A 22 kg belt frame is pushed sideways into an enrober until its drive coupling engages. At the back it needs a locating pin that it can find blind and leave again without tools.
- The pin stands in a bracket on the tank's rim: 6 mm thick, with an 8 mm hole 12 mm above the rim.
- The frame's rear plate, also 6 mm thick, comes to rest against the bracket. It has an upright slot 8.2 mm wide.
- The frame moves along the drive shaft's axis, so the pin must point that way.
- Inside the frame a drip pan begins 8.5 mm from the bracket's face.
- The frame must be located along the belt to about 0.1 mm each way.
- Load: half the frame's weight, 110 N, if it is hung on the pin by mistake.
- Chocolate and washing water reach it.
- One per machine, 40 machines a year.

A heavy frame is pushed toward a pin that nobody can see, so the pin has to guide it in. I turn it from 8 mm bright bar in stainless 304 and weld it into the bracket.

The end is a cone 4 mm long that narrows to 3 mm. In a slot 8.2 mm wide it still enters when the frame is (8.2 - 3) / 2 = 2.6 mm off to either side, and then draws it into line. Behind the cone the full 8 mm leaves 0.1 mm each side.

The pin is 14 mm long. The bracket takes 6 mm, and 8 mm stand out: 4 mm of full diameter inside the plate, then the cone. That ends 0.5 mm before the drip pan. If the frame hangs on the very tip, the stress at the bracket is 110 × 8 / 50 = 18 MPa.

The part in CadQuery (millimetres):

```python
"""Frame pin. z runs along the drive shaft's axis: the bracket's back face is at z = 0, its front face at z = 6, and the cone points into the belt frame."""

import cadquery as cq

FRAME_PIN_D = 8
FRAME_PIN_L = 14
FRAME_PIN_TIP = (3, 4)

tip, cone = FRAME_PIN_TIP
pin = (
    cq.Workplane("XZ")
    .polyline([
        (0, 0),
        (FRAME_PIN_D / 2, 0),
        (FRAME_PIN_D / 2, FRAME_PIN_L - cone),
        (tip / 2, FRAME_PIN_L),
        (0, FRAME_PIN_L),
    ])
    .close()
    .revolve(360, (0, 0, 0), (0, 1, 0))
)

result = pin
```
